Near the floor, the two sides of a chair frame must be kept from spreading or closing. On each side runs a horizontal rung, 22 mm round and 120 mm above the floor; the two are parallel, with axes 450 mm apart. At mid-length each has a flat-bottomed blind hole facing the other, 12 mm across and 14 mm deep from the rung's surface. The floor's grip on the feet can pull the sides apart with about 260 N. The member is in plain view, is not meant as a step, and 600 are needed a year.

The load is a straight pull, and the small holes are what limit it. A beech dowel of 22 mm, the same as the rungs it joins, is cut 456 mm long and turned down at both ends.

Each tenon is 11.9 mm across and 14 mm long. That leaves 0.1 mm of play for glue, and the flat tips bottom in the holes. At 260 N the neck sees 260 / 111 = 2.3 MPa, and the glue about 0.6 MPa over some 450 mm².

From the neck a 3 mm cone, which starts right at the rung's surface, opens to the full diameter. The tips have 1 mm chamfers.

The necks are the weak place: they hold the sides together but would not suit someone standing on the middle.

The model, in CadQuery:

```python
"""Stretcher."""

import cadquery as cq

WIDTH = 450
RUNG_D = 22
STRETCHER_BORE_D, STRETCHER_BORE_DEPTH = 12, 14
GLUE_PLAY, TIP_CHAMFER = 0.1, 1
SHOULDER_L = 3
STRETCHER = (WIDTH - RUNG_D + 2 * STRETCHER_BORE_DEPTH, STRETCHER_BORE_D - GLUE_PLAY, STRETCHER_BORE_DEPTH)


def turned(length, tenon_d, tenon_l):
    tip, root, r = length / 2, length / 2 - tenon_l, tenon_d / 2
    half = [(tip, 0), (tip, r - TIP_CHAMFER), (tip - TIP_CHAMFER, r), (root, r), (root - SHOULDER_L, RUNG_D / 2)]
    return (
        cq.Workplane("XY")
        .polyline(half + [(-x, y) for x, y in reversed(half)])
        .close()
        .revolve(360, (0, 0, 0), (1, 0, 0))
    )


result = turned(*STRETCHER)
```
